Please design the upper of the two arms that tie the dinosaur's skull to its upright turning shaft. It also has to stop the head if the drive rod ever breaks.

Datum is the shaft's axis, with the head straight. The shaft is 35 mm in diameter. The skull hangs on two upright 25 mm square tubes, 70 mm to each side, whose rear faces are 220 mm ahead of the axis. Behind the axis, the neck carries two rubber pads, 32 mm square and centred 112 mm back. Their faces look at each other from 70 mm either side of the centre line. Normal swing is 20° each way; contact should come after that but before 30°.

A visitor on the snout pulls this arm forward with about 3.9 kN. With a broken rod, allow 340 N m about the shaft. 30 a year.

One flat piece can do both jobs: reach forward to the skull and backward to the pads. I cut it by laser from 8 mm mild steel, and it is welded to shaft and tubes and painted with the head frame.

The front edge is 164 mm wide and butts on the rear faces of both tubes. From there the sides sweep in to a 32 mm radius round the shaft, whose hole is 35.3 mm so that the plate slides on.

The tail of the plate ends in a nose of 15 mm radius, centred 120 mm behind the axis. It meets a pad when 120 sin a + 15 = 70, which is at 27°: 7° past the normal swing. Contact then has a lever of 107 mm, so 340 N m gives 3.2 kN. Beside the shaft the nose is 60 mm wide, and the bending stress there is about 60 MPa.

The model, in build123d:

```python
"""Head stop plate."""

import math
from collections import namedtuple
from build123d import *

MID = 8
THICK = 12
Pillow = namedtuple("Pillow", "shaft height length bolts width foot bolt boss ring long inset")
UCP204 = Pillow(20, 33.3, 127, 95, 38, 14, 10, 32, 29, 31, 12.7)
JAW_X = -290
UPRIGHT_X = JAW_X + UCP204.height + THICK + 12.5
SKULL_Y = 70


def polar(length, angle):
    return Vector(length * math.cos(math.radians(angle)), length * math.sin(math.radians(angle)))


def slant(a, b):
    """The angle of the line from a to b."""
    return math.degrees(math.atan2(b[1] - a[1], b[0] - a[0]))


FORK_POST = (112, 100)


def wrap(*circles):
    """The face that a taut band shuts in round circles (x, y, radius), listed anticlockwise; it passes inside a negative radius."""
    spans = []
    for (ax, ay, ar), (bx, by, br) in zip(circles, circles[1:] + circles[:1]):
        out = slant((ax, ay), (bx, by)) - math.degrees(math.acos((ar - br) / math.dist((ax, ay), (bx, by))))
        spans.append((out, Vector(ax, ay) + polar(ar, out), Vector(bx, by) + polar(br, out)))
    edges = []
    for (x, y, r), (came, _, start), (out, end, onward) in zip(circles, spans[-1:] + spans, spans):
        turn = (out - came) % 360 if r > 0 else -((came - out) % 360)
        edges += [Edge.make_three_point_arc(start, Vector(x, y) + polar(r, came + turn / 2), end)] if r else []
        edges.append(Edge.make_line(end, onward))
    return Face(Wire(edges))


def plate(outline, thickness, *holes):
    """A flat piece on z = 0; each of holes is a diameter and its places."""
    with BuildPart() as flat:
        extrude(outline, thickness, dir=(0, 0, 1))
        for d, *places in holes:
            with Locations(*places):
                Hole(d / 2)
    return flat.part


def head_plate(*rear):
    """The outline of a plate from the head's shaft forward to the skull's uprights."""
    front, wide = UPRIGHT_X + 12.5, SKULL_Y + 12
    return wrap((front, -wide, 0), (front + 18, -wide, 0), (front + 90, -78, -54), (0, 0, 32), *rear, (front + 90, 78, -54), (front + 18, wide, 0), (front, wide, 0))


result = plate(head_plate((FORK_POST[0] + 8, 0, 15), (0, 0, 32)), MID, (35.3, (0, 0)))
```
